The stop switch of a classroom robot arm, 50 a year, needs a stand on the arm's flat base, where pupils will hit it with perhaps 30 N. The switch is a snap-in rocker with a 12.7 x 19 mm body for a 12.9 x 19.2 mm cut-out, a 15 x 21 mm bezel, barbs at its two ends that grip a 1.6 mm panel, and terminals down to 17 mm below the panel's face. With the middle of its footprint on the base as zero, 2.9 mm screws come up at y ±14, two 1.8 mm leads go out toward -x, and there is room for 24 x 40 mm.

The terminals set the height: 17 mm below the panel and 5 mm for the leads to turn make 22 mm.

The barbs need a 1.6 mm panel with free space under its ends, so the hollow is 21.6 mm long below a 19.2 mm cut-out. That leaves a 1.2 mm ledge at each end to snap under. The sides are 1.6 mm as well.

The ends are solid for 7.2 mm and hold the two screws in 9 mm deep pilot holes. They also carry a blow straight down into the base. The outside comes to 20 x 36 mm, with rounded corners for the hands that reach for it.

A window 16 mm wide and 10 mm high lets the leads out at the side. It is printed in PLA upside down: the panel lies on the bed, comes out flat and needs no support.

CAD program (build123d, mm):

```python
"""Switch pod."""

from build123d import *

PLAY = 0.2  # by which the cut-out is longer and wider than the switch's body
LEAD_IN = 0.4
LARGE_PILOT = 2.3
TAB_BOSS = 8
POD_W = 20
POD_L = 36
POD_H = 22
POD_WALL = 1.6
POD_ROOM = 21.6
POD_WINDOW = (16, 10)
POD_SCREWS = [(0, -14), (0, 14)]
ROCKER_W = 12.7
ROCKER_L = 19
CUT = Mode.SUBTRACT
UP = (0, 0, 1)
DOWN = (0, 0, -1)
STANDING = (Align.CENTER, Align.CENTER, Align.MIN)


def blocks(points, length, width, z0, z1, mode=Mode.ADD):
    with Locations(*[(x, y, min(z0, z1)) for x, y in points]):
        Box(length, width, abs(z1 - z0), align=STANDING, mode=mode)


def bosses(points, d, z0, z1, mode=Mode.ADD):
    with Locations(*[(x, y, min(z0, z1)) for x, y in points]):
        Cylinder(d / 2, abs(z1 - z0), align=STANDING, mode=mode)


def holes(points, d, z0, z1, lead_in=0):
    """Holes along z from their mouth at z0 to z1."""
    bosses(points, d, z0, z1, CUT)
    if lead_in:
        with Locations(*[Plane((x, y, z0), z_dir=UP if z1 > z0 else DOWN).location for x, y in points]):
            Cone(d / 2 + lead_in, d / 2, lead_in, align=STANDING, mode=CUT)


def raised(sketch, z0, z1, mode=Mode.ADD):
    extrude(sketch.moved(Location((0, 0, z0))), amount=z1 - z0, dir=UP, mode=mode)


def rounded(x0, x1, width, corner, y=0):
    with BuildSketch() as bar:
        with Locations(((x0 + x1) / 2, y)):
            RectangleRounded(x1 - x0, width, corner)
    return bar.sketch


with BuildPart() as pod:
    raised(rounded(-POD_W / 2, POD_W / 2, POD_L, 2), 0, POD_H)
    chamfer(pod.edges().group_by(Axis.Z)[-1], LEAD_IN)
    blocks([(0, 0)], POD_W - 2 * POD_WALL, POD_ROOM, 0, POD_H - POD_WALL, CUT)
    blocks([(0, 0)], ROCKER_W + PLAY, ROCKER_L + PLAY, 0, POD_H, CUT)
    blocks([(-POD_W / 2, 0)], 2 * POD_WALL, POD_WINDOW[0], 0, POD_WINDOW[1], CUT)
    holes(POD_SCREWS, LARGE_PILOT, 0, TAB_BOSS + 1)

result = pod.part
```
